A ring coil magnetises steel rods that a round head lowers through its middle. We need the core on which the coil is wound, which is also the head's passage.

Heights are from the top of the plate on which the core stands.

- Head: 136 mm across. It needs 2 mm of room all round and comes down to 17 mm.
- Winding: 770 turns of 2.8 mm enamelled wire, 108 mm high and at most 284 mm outside. Wire may fill no more than 0.7 of the winding's section.
- The winding lies between two cheeks, each 5 mm thick and fixed to the core. The lower one rests on the plate.
- A steel lid, held by its own spacers, has its underside at 133 mm. It must not bear on the core.
- The field must reach the rods and not be led past them.
- The winding weighs 8.7 kg and may reach 90 °C. Wet rods pass through the bore.
- 150 a year.

The core is squeezed between the head inside and the winding outside. The head's 136 mm plus 2 mm all round gives a bore of 140 mm. A wall of 5 mm makes the outside 150 mm.

That leaves the winding 67 mm of depth. The wire's section is 770 x 6.16 = 4,740 mm², and over 67 x 108 mm the fill is 0.66, inside the limit of 0.7.

The tube is 131 mm long. Cheeks and winding take 118 mm, so it stands 13 mm above the upper cheek and keeps drops from the rods off the winding. It ends 2 mm under the lid, which therefore does not bear on it.

Aluminium is non-magnetic. A steel tube here would carry part of the flux past the rods. Aluminium also spreads the winding's heat and keeps its strength at 90 °C, where many plastics soften.

Stock tube of 150 x 5 mm will not do as it comes. At this size an extruded tube's diameter may be out by nearly 1 mm, while the cheeks slip on with only 0.2 mm of play and the head needs all of its 2 mm. The core is therefore cut from tube with a thicker wall and turned to 150 mm outside (+0/-0.1) and 140 mm inside (+0.2/-0), then anodised against moisture.

The model, in build123d:

```python
"""Former tube. It stands on z = 0, the plate's top; SHELF_Z, SHELF and LID_Z count from the floor."""

from build123d import *

PLATE = 10  # thickness of the plate on which the core stands
SHELF_Z = 265
SHELF = SHELF_Z + PLATE
BORE = 140
CORE_D = 150
LID_Z = 408
CUT = Mode.SUBTRACT


def disc(d, z0, z1, at=((0, 0),), mode=Mode.ADD):
    with Locations(*[(x, y, (z0 + z1) / 2) for x, y in at]):
        Cylinder(d / 2, z1 - z0, mode=mode)


def bore(d, z0, z1, at=((0, 0),)):
    disc(d, z0, z1, at, CUT)


outer = CORE_D
inner = BORE
length = LID_Z - SHELF - 2

with BuildPart() as p:
    disc(outer, 0, length)
    if inner:
        bore(inner, 0, length)

result = p.part
```
